- Joins a pneumatic gripper and a slide, with parallel axes, to a host plate. 50 a year.
- Datum: gripper's axis and rear face; x right, z up, y rearward.
- Gripper, in front: 22 mm recess, 1.8 deep, whose lead-in takes 0.8; M3 threads at (-14.85, 2.12) and (14.85, -2.12); 3 mm pin at (-7.07, 12.73).
- Slide: flat face at x = 19.5; M3 threads at y 13.5, z 6 and 12; 5 mm centring sleeves, 2.4 long, half in each piece, at z 6, y 3.5 and 13.5.
- Host, behind: 3 mm dowels at (0, 0) and (-20, -15); M4 screws at (-17.5, 13.5) and (-17.5, -6.5), reaching in 8 mm at most. Its plate ends at x = 5; beyond that, 35 mm is free behind it.
- Switches, 4 mm round, enter the gripper from behind at (±3.4, -16).
- Load: 540 N downward at x = 32, y = -11.

Two faces at right angles are needed, so the bracket is an L, milled from 6061-T6 and anodised. The plate is 9 mm thick: the host's screws reach in 8 mm, and the M4 threads run right through. The leg is 9 mm thick and 22 mm deep, which takes both sleeves and both slide screws, with their heads behind the plate.

A 21.94 mm spigot, 1.6 mm high, reaches past the recess's lead-in and centres the gripper; the pin sets its angle. The gripper's screw heads sink until 5 mm of metal is left. One of them lies inside the leg, so its counterbore is 17 mm deep.

The side load bears hardest on the front sleeve: 540 × 24.5 / 10 = 1320 N. On 5 x 0.9 mm that is 290 MPa, just above the alloy's yield, so the screws' friction must take a share. A 13 mm notch in the lower edge lets the switches in.

The part in CadQuery (millimetres):

```python
"""Bracket."""

import math
import cadquery as cq

CLEAR = {2: 2.4, 2.5: 2.9, 3: 3.4}  # ISO 273 medium
COUNTERBORE = {2: 4.2, 2.5: 5, 3: 6}
DRILL_POINT = 118
EDGE = 0.3  # broken edges and lead-ins
MOUTH = 0.2  # chamfer on tapped and reamed holes
PLAY = 0.06  # running fits, and anodised pilots and caps; taken off the inner piece
COAT = 0.01
SLEEVE_D = 5
SLEEVE_SEAT = 1.3
SLEEVE_SEAT_D = SLEEVE_D + COAT
DOWEL_D = 3
DOWEL_HOLE = 5
DOWEL_PRESS = 0.02
REAM_STOCK, REAM_ROOM = 0.2, 0.6  # a reamed hole is drilled so much smaller and deeper

PLATE_LEFT, PLATE_HALF, PLATE_T = -23.5, 18.5, 9
LEG_IN, LEG_OUT, LEG_TOP, LEG_L, LEG_FILLET = 10.5, 19.5, 27.5, 22, 6
BRACKET_OUTLINE = [(PLATE_LEFT, -PLATE_HALF), (LEG_OUT, -PLATE_HALF), (LEG_OUT, LEG_TOP), (LEG_IN, LEG_TOP),
                   (LEG_IN, PLATE_HALF), (PLATE_LEFT, PLATE_HALF)]
HOST_HOLES = [(-17.5, 13.5), (-17.5, -6.5)]  # 2 x M4, 20 apart; the host's screws come from the rear and go 8 deep at most
HOST_THREAD = 4
HOST_DOWELS = [(0, 0), (-20, -15)]  # 2 x 3 H7 in the rear face, 25 apart, the first on the gripper's axis
PILOT_H = 1.6  # spigot in the gripper's rear recess; it reaches past the lead-in
NOTCH_HALF, NOTCH_TOP, NOTCH_R = 6.5, -13.5, 3.1  # lets the host's switches into the gripper's grooves and their leads out
GRIPPER_SCREW_SEAT = 5  # plate left under the screw heads
GRIPPER_TURN = 45
CAP_SEAT_D = 22
FIXING_HOLES = [(-9, 12), (9, -12)]
CLOCK_PIN = (4, 14)
SLIDE_AT = (LEG_OUT, -30.5, -6)
MOUNT_ROW, MOUNT_FIRST, MOUNT_PITCH, MOUNT_COUNT = 12, 4, 10, 5  # M3 with centring seats
MOUNT_HOLES = [(MOUNT_FIRST + k * MOUNT_PITCH, MOUNT_ROW) for k in range(MOUNT_COUNT)]
MOUNT_SCREWS = [MOUNT_HOLES[-1], (MOUNT_HOLES[-1][0], 18)]
MOUNT_SLEEVES = MOUNT_HOLES[-2:]


def turned(x, y, angle):
    c, s = math.cos(math.radians(angle)), math.sin(math.radians(angle))
    return x * c - y * s, x * s + y * c


def round_body(points):
    """A solid turned about z from (diameter, z) corners."""
    return (
        cq.Workplane("XZ")
        .polyline([(d / 2, z) for d, z in points])
        .close()
        .revolve(360, (0, 0), (0, 1))
    )


def reamer_pilot(d):
    """The stock drill that goes before a reamer."""
    return round((d - REAM_STOCK) * 20) / 20


def dowel_hole(d):
    """A blind reamed hole below z = 0."""
    pilot, deep = reamer_pilot(d), DOWEL_HOLE + REAM_ROOM
    point = pilot / 2 / math.tan(math.radians(DRILL_POINT / 2))
    return round_body([(0, 0), (d + 2 * MOUTH, 0), (d, -MOUTH), (d, -DOWEL_HOLE), (pilot, -DOWEL_HOLE), (pilot, -deep), (0, -deep - point)])


def recess(d, depth, mouth):
    """A flat-bottomed seat below z = 0."""
    return round_body([(0, 0), (d + 2 * mouth, 0), (d, -mouth), (d, -depth), (0, -depth)])


def placed(tool, face, points):
    """The tool at each point of a face."""
    return face.pushPoints(points).eachpoint(lambda loc: tool.val().moved(loc), True)


front = cq.Workplane("XZ")
rear = cq.Workplane("ZX", origin=(0, PLATE_T, 0))  # local (z, x)
leg_end = cq.Workplane("ZX", origin=(0, LEG_L, 0))
leg_side = cq.Workplane("YZ", origin=SLIDE_AT)  # the slide's underside, on the bracket's leg

plate = (
    cq.Workplane("XZ")
    .polyline(BRACKET_OUTLINE)
    .close()
    .extrude(-PLATE_T)
    .edges(cq.selectors.NearestToPointSelector((LEG_IN, PLATE_T / 2, PLATE_HALF)))
    .fillet(LEG_FILLET)
    .edges("|Y")
    .edges("<X or >X or >Z")
    .fillet(EDGE)
)
leg = (
    cq.Workplane("XZ")
    .center((LEG_IN + LEG_OUT) / 2, (LEG_TOP - PLATE_HALF) / 2)
    .rect(LEG_OUT - LEG_IN, LEG_TOP + PLATE_HALF)
    .extrude(-LEG_L)
    .edges("|Y")
    .fillet(EDGE)
)
pilot = (
    cq.Workplane("XZ")
    .circle((CAP_SEAT_D - PLAY) / 2)
    .extrude(PILOT_H)
    .faces("<Y")
    .edges()
    .chamfer(EDGE)
)
notch = (
    cq.Workplane("XZ")
    .center(0, NOTCH_TOP - NOTCH_HALF)
    .rect(2 * NOTCH_HALF, 2 * NOTCH_HALF)
    .extrude(-PLATE_T)
    .edges("|Y")
    .fillet(NOTCH_R)
)
bracket = plate.union(leg).faces("<Y").edges().chamfer(MOUTH).union(pilot).cut(notch)

fixings = [turned(*p, GRIPPER_TURN) for p in FIXING_HOLES]
bracket = (
    bracket.copyWorkplane(front)
    .pushPoints(HOST_HOLES)
    .hole(HOST_THREAD)
    .copyWorkplane(leg_end)
    .pushPoints([(z, x) for x, z in fixings])
    .cboreHole(CLEAR[3], COUNTERBORE[3], LEG_L - GRIPPER_SCREW_SEAT)
    .copyWorkplane(leg_side)
    .pushPoints(MOUNT_SCREWS)
    .hole(CLEAR[3])
    .cut(placed(dowel_hole(DOWEL_D - DOWEL_PRESS), front, [turned(*CLOCK_PIN, GRIPPER_TURN)]))
    .cut(placed(dowel_hole(DOWEL_D + COAT), rear, [(z, x) for x, z in HOST_DOWELS]))
    .cut(placed(recess(SLEEVE_SEAT_D, SLEEVE_SEAT, MOUTH), leg_side, MOUNT_SLEEVES))
)

result = bracket
```
